A robot toy swallows flash cards of 57 x 87 x 0.4 mm. This part is its lips: it frames the slot and steers the card in. Datum: the middle of the slot, on a plane just behind the face wall.

- The face wall is 1.8 mm thick, with an opening of 65.4 x 12.2 mm. It splits down the middle and closes round the part from both sides.
- A chute with walls 62 mm apart begins 1.7 mm behind the datum plane.
- The card tips over an edge 3.8 mm behind the plane and 3.0 mm below the middle, and must be free to tilt to 36 degrees there.
- A finger may push inward with 45 N.
- It must not come out toward the child.
- The lips should stand out from the face in a second colour.
- Yearly need: 30,000.

A flange behind the face answers both loads. At 68 x 16 mm it is larger than the opening, so the frame can't be pulled out; at 1.5 mm thick it leaves 0.2 mm to the chute, which takes a finger's push. No screw or cement is needed.

The rim is 65 x 12 mm and stands 3.2 mm forward of the flange, through the wall and a little proud of it. The throat is 61 x 6.5 mm at its inner end, narrower than the chute, so the card meets no step as it enters. It flares outward at 7 degrees to about 62 x 7.7 mm, which leads the card in. The top front edge of the throat still lets the card tilt to over 40 degrees about its tipping edge.

Injection moulding in green ABS gives the second colour without paint. The mould parts at the flange's face, out of sight, and the flare releases the core.

The model, in CadQuery:

```python
"""Mouth frame. The flange's face is z = 0, and the rim points to +z."""

import math

import cadquery as cq

DRAFT = 1
MOUTH_W = 65
MOUTH_H = 12
MOUTH_X = 3
THROAT_W, THROAT_H, THROAT_LEAD = 61, 6.5, 7  # at its inner end; it flares outward by the lead-in angle
FLANGE_W, FLANGE_H, FLANGE_T, FLANGE_X = 68, 16, 1.5, 6.2


def rounded_oblong(width, height, radius):
    return cq.Sketch().rect(width, height).vertices().fillet(radius)


rim = FLANGE_X - MOUTH_X
flange = (
    cq.Workplane("back")
    .placeSketch(rounded_oblong(FLANGE_W, FLANGE_H, 1))
    .extrude(FLANGE_T, taper=DRAFT)
)
mouth = (
    cq.Workplane("XY")
    .placeSketch(rounded_oblong(MOUTH_W, MOUTH_H, 0.6))
    .extrude(rim, taper=DRAFT)
)

# The throat is drawn at the rim, where it is widest, and narrows to its inner end.
depth = rim + FLANGE_T
flare = 2 * depth * math.tan(math.radians(THROAT_LEAD))
throat = (
    cq.Workplane("back", origin=(0, 0, rim))
    .rect(THROAT_W + flare, THROAT_H + flare)
    .extrude(depth, taper=THROAT_LEAD)
)

result = flange.union(mouth).cut(throat)
```
